A robot's camera boom starts at the top of its mast and leans 47° forward from the vertical. This part joins the two.

Mast and boom are the same beam: 25.4 mm square, with a slot in the middle of each face, 6.5 mm wide at the mouth, 14.2 mm inside and 8.2 mm deep, behind 2.2 mm lips. Both ends are sawn square. From the middle of the mast's top, the camera pivot must lie 250 mm forward and 240 mm up, within 5 mm; it is 336 mm along the boom from the boom's lower end.

The worst load comes from someone pushing the camera head with 29 N, 321 mm above the mast's top, which is 9.3 N m at the joint. Cables pass outside. The boom must come off with a hex key. We build two robots a year, with one of these in each.

For two pieces a year, with tongues at 47° to each other, I choose powder printing in PA12.

The body is the beam's own square, swept through 47° about its front edge. Only 1.2 mm of straight root lies under the sweep, so the beams nearly meet at the front. The boom's lower end comes out 4 mm forward and 10.5 mm above the mast's top, and the pivot 249.8 mm forward and 239.6 mm up.

Four tongues, 25 mm long, enter the slots of each beam. Each has a set screw 13 mm from the beam's end that jacks it against the lips. If front and rear tongues, 17 mm apart at their centres, took the push alone, each would see 9.3/0.017 = 550 N. At the screw's pilot a tongue has about 49 mm² left, so that is 11 MPa. The nylon bears this. Whether one small screw grips 550 N needs a pull test; the side tongues help in bending.

The model, in CadQuery:

```python
"""Bend."""

import cadquery as cq

BEAM = 25.4
HALF = BEAM / 2
SLOT = 6.5
LIP = 2.2
SLOT_DEPTH = 8.2
WEB_OFFSET = 1.6  # half a diagonal web, measured along a face
BOOM_LEAN, BEND_ROOT = 47, 1.2
TONGUE = 25
TONGUE_PLAY = 0.25
TONGUE_HEAD = 12
LEAD_IN = 0.6
NECK = SLOT - 2 * TONGUE_PLAY
SET_AT = 13
SET_PILOT = 2.5

BEND_TOP = (
    cq.Location((0, -HALF, BEND_ROOT))
    * cq.Location((0, 0, 0), (1, 0, 0), BOOM_LEAN)
    * cq.Location((0, HALF, 0))
)


def tongue(length):
    """Fills the +x slot of a beam that stands on z = 0."""
    shoulder, floor, web = HALF - LIP - TONGUE_PLAY, HALF - SLOT_DEPTH + TONGUE_PLAY, WEB_OFFSET + 0.4
    flank = [
        (HALF - TONGUE_PLAY, NECK / 2),
        (shoulder, NECK / 2),
        (shoulder, TONGUE_HEAD / 2),
        (TONGUE_HEAD / 2 + web, TONGUE_HEAD / 2),
        (floor, floor - web),
    ]
    return (
        cq.Workplane("XY")
        .polyline([(v, -u) for v, u in flank] + flank[::-1])
        .close()
        .extrude(length)
        .faces(">Z")
        .edges()
        .chamfer(LEAD_IN)
    )


def set_screw_hole():
    """Pilot, in which the screw forms its own thread."""
    return (
        cq.Workplane("YZ", origin=(HALF - SLOT_DEPTH, 0, SET_AT))
        .circle(SET_PILOT / 2)
        .extrude(SLOT_DEPTH)
    )


finger = tongue(TONGUE).cut(set_screw_hole())

part = (
    cq.Workplane("XY", origin=(0, 0, BEND_ROOT))
    .rect(BEAM, BEAM)
    .revolve(BOOM_LEAN, (0, -HALF, 0), (1, -HALF, 0))
    .union(cq.Workplane("XY").box(BEAM, BEAM, BEND_ROOT, centered=(True, True, False)))
)
for end in (cq.Location((0, 0, 0), (1, 0, 0), 180), BEND_TOP):
    for k in range(4):
        place = end * cq.Location((0, 0, 0), (0, 0, 1), 90 * k)
        part = part.union(cq.Workplane(obj=finger.val().moved(place)))

result = part
```
